The idle end of a linear axis shows a raw metal block and the cut ends of three covers. Hide them with a neat end piece that also keeps dirt out of the screw's bearing.

Datum: the block's end face X0, X pointing outward; the body's underside Z0; centre Y0. The block has M3 threads at Y±18, Z32 and Z83, and an open 22 mm bearing bore at Z58, in which the screw's end stays 4 mm below the face. The covers stop 0.5 mm short of the face. Together they are 70 mm wide at the foot, 80 mm at Z56 and 64 mm at the top, from Z2 to Z95. Their outer corners are rounded by 0.5 mm at the foot and by 3 mm at the top, where they lie at Y±32, Z93.5. A grease nozzle 6 mm in diameter must pass at Z32 and Z74.5, Y0, with the piece in place. It carries no load beyond handling. Every millimetre adds to the product's length, so keep it thin. Annual quantity 1,500.

With no load and a curved outline, this is a simple moulding in flame-retardant ABS, from a two-plate mould without slides.

It is a plate 4 mm thick. The back is hollowed by 1.8 mm, which leaves an even face of 2.2 mm. Round bosses at the four screws and ribs 1.2 mm thick reach back to the block, so tightening the screws does not bow the face. Recesses 6.4 mm wide and 1.8 deep take button heads 1.65 mm high, and nothing stands out.

A ring behind the face enters the bearing bore by 2 mm. It is 0.2 to 0.4 mm smaller than the bore, centres the cap before the screws go in, closes off the bearing, and stays 2 mm from the screw's end.

The outline follows the covers and stands 0.5 mm proud along their sides and top, which hides small differences between extrusions. The corners need more care. With 4 mm of rounding at the foot, and upper flanks that keep the side covers' curve and so end at Y±30.2, the covers' cut ends would show by 0.4 mm at the foot and 0.35 mm at the top. So the foot corners are rounded by 2 mm, and the upper flanks curve less, to Y±32.5 at Z94, with the hollow following them. The cap then stands 0.4 mm proud at the foot corners and at least 0.5 mm at the top ones. The flatter flanks also stand up to 0.7 mm proud at the side covers' upper edges, and up to 3.6 mm beside the top cover, whose sides are upright. Two 7 mm holes guide the grease nozzle. The rim has 3° of draft and a 1.5 mm rounded edge.

The part in build123d (millimetres):

```python
"""Far cap."""

import math
from build123d import *

AXIS_Z = 58
FAR_CAP_L = 4
CLEAR = {2.5: 2.9, 3: 3.4, 4: 4.5, 5: 5.5, 6: 6.6}  # ISO 273 medium
LEAD_IN = 0.5
WAIST_Y, WAIST_Z = 40, 56
LOWER_R, CAP_UPPER_R = 175, 94  # the side covers curve by 75 above the waist; the cap is flatter, to reach round the top cover's corners
STRIP_Y, STRIP_Z = 35, 14.5  # flat strip along the foot
TOP_Z = 93.5
CREST_Y = 18
CREST_Z = 95
RAIL_SEAT_Z = 10
GUIDE_H = 28
WING_TOP = 98
FLOAT_D = 22
GREASE_HOLE_D = 7
GUIDE_NIPPLE_Z, NUT_NIPPLE_R = GUIDE_H - 6, 16.5
GREASE_Z = (RAIL_SEAT_Z + GUIDE_NIPPLE_Z, AXIS_Z + NUT_NIPPLE_R)
CAP_PROUD, CAP_BOTTOM, CAP_CORNER_R = 0.5, 1, 3
CAP_FOOT_R = 2  # the covers are nearly sharp at the foot, and would show past a rounder corner
CAP_WALL, CAP_ROOT_R, DRAFT = 2.5, 0.7, 1
CAP_DRAFT, CAP_EDGE_R = 3, 1.5
FAR_CAP_HOLLOW, FAR_CAP_RECESS_D, FAR_CAP_RECESS, CAP_BOSS_D, RIB_T = 1.8, 6.4, 1.8, 10, 1.2
FAR_CAP_SCREWS = [(y, z) for y in (-18, 18) for z in (32, 83)]
FAR_CAP_SPIGOT_L = 2
RIGHT = (1, 0, 0)


def facing(point, normal):
    """A place on a face, with its z along the face's normal."""
    return Plane(point, z_dir=normal).location


def on_axis(x, way=1):
    """A place on the screw's axis, with its z along it."""
    return Location((x, 0, AXIS_Z), (0, 90 * way, 0))


def outline(corners):
    """A closed outline through corners (u, v) or (u, v, radius)."""
    with BuildSketch() as sketch:
        with BuildLine():
            Polyline([c[:2] for c in corners], close=True)
        make_face()
        for u, v, radius in (c for c in corners if len(c) == 3):
            fillet(sketch.vertices().sort_by_distance((u, v, 0))[0], radius)
    return sketch.sketch


def turned(profile):
    """A solid of revolution about z from corners (r, z)."""
    with BuildPart() as part:
        revolve(Plane.XZ * outline(profile), Axis.Z)
    return part.part


def bored(places, d, depth, mouth=0.0):
    """Flat-bottomed or through holes, with a chamfer at the mouth."""
    rim = [(d / 2 + mouth, 0), (d / 2, -mouth)] if mouth else [(d / 2, 0)]
    tool = turned([(0, 0), *rim, (d / 2, -depth), (0, -depth)])
    with Locations(*places):
        add(tool, mode=Mode.SUBTRACT)


def lean(depth, angle=DRAFT):
    return depth * math.tan(math.radians(angle))


def flank(z, out=0.0):
    """The point (y, z) of the barrel-shaped flank at height z, or of a flank that stands further out."""
    radius = CAP_UPPER_R if z > WAIST_Z else LOWER_R
    return WAIST_Y - radius + math.sqrt((radius + out) ** 2 - (z - WAIST_Z) ** 2), z


def flank_arcs(low, high, out=0.0):
    """The flank's two arcs, from the point low to height high."""
    waist = flank(WAIST_Z, out)
    TangentArc(waist, low, tangent=(0, -1))
    TangentArc(waist, flank(high, out), tangent=(0, 1))


def cap_outline(out):
    """The cap follows the covers and bridges the gaps between side covers and top cover; out is how far it stands beyond their sides and top."""
    bottom, shoulder = CAP_BOTTOM + CAP_PROUD - out, flank(TOP_Z + out, out)
    with BuildSketch() as sketch:
        with BuildLine():
            Polyline((0, bottom), (STRIP_Y + out, bottom), (STRIP_Y + out, STRIP_Z))
            flank_arcs((STRIP_Y + out, STRIP_Z), shoulder[1], out)
            Polyline(shoulder, (CREST_Y, CREST_Z + out), (0, CREST_Z + out), (0, bottom))
        make_face()
        top_r = CAP_CORNER_R + CAP_PROUD + out
        for corner, radius in ((shoulder, top_r), ((STRIP_Y + out, bottom), min(top_r, CAP_FOOT_R))):
            fillet(sketch.vertices().sort_by_distance(corner)[0], radius)
        mirror(about=Plane.YZ)
    return sketch.sketch


def cap_shell(rim_x, face_x, out):
    """The drafted body of a cap, or of its hollow, from the rim to the closed face."""
    with BuildPart() as shell:
        loft([Plane.YZ.offset(rim_x) * cap_outline(out), Plane.YZ.offset(face_x) * cap_outline(out - lean(abs(rim_x - face_x), CAP_DRAFT))], ruled=True)
    return shell.part


def far_cap_skin():
    with BuildPart() as skin:
        add(cap_shell(0, FAR_CAP_L, CAP_PROUD))
        fillet(skin.edges().group_by(Axis.X)[-1], CAP_EDGE_R)
    return skin.part


def far_cap_room():
    """The hollow of the far cap, less the ribs and bosses that bear on the far block."""
    with BuildPart() as room:
        add(cap_shell(0, FAR_CAP_HOLLOW, CAP_PROUD - CAP_WALL))
        fillet(room.edges().group_by(Axis.X)[-1], CAP_ROOT_R)
        with BuildSketch(Plane.YZ):
            with Locations(FAR_CAP_SCREWS):
                Circle(CAP_BOSS_D / 2)
                Rectangle(2 * WING_TOP, RIB_T)
                Rectangle(RIB_T, 2 * WING_TOP)
        extrude(amount=FAR_CAP_HOLLOW, mode=Mode.SUBTRACT)
    return room.part


def far_cap_spigot():
    """A ring that centres the cap in the bearing bore."""
    r, tip = FLOAT_D / 2 - 0.15, -FAR_CAP_SPIGOT_L
    return on_axis(0) * turned([(r - 1.6, FAR_CAP_HOLLOW), (r - 1.4, tip), (r - 0.5, tip), (r - 0.05, tip + LEAD_IN), (r + 0.05, FAR_CAP_HOLLOW)])


with BuildPart() as cap:
    add(far_cap_skin())
    add(far_cap_room(), mode=Mode.SUBTRACT)
    add(far_cap_spigot())
    screws = [facing((FAR_CAP_L, y, z), RIGHT) for y, z in FAR_CAP_SCREWS]
    bored(screws, FAR_CAP_RECESS_D, FAR_CAP_RECESS)
    bored(screws, CLEAR[3], FAR_CAP_L)
    bored([facing((FAR_CAP_L, 0, z), RIGHT) for z in GREASE_Z], GREASE_HOLE_D, FAR_CAP_L)

result = cap.part
```
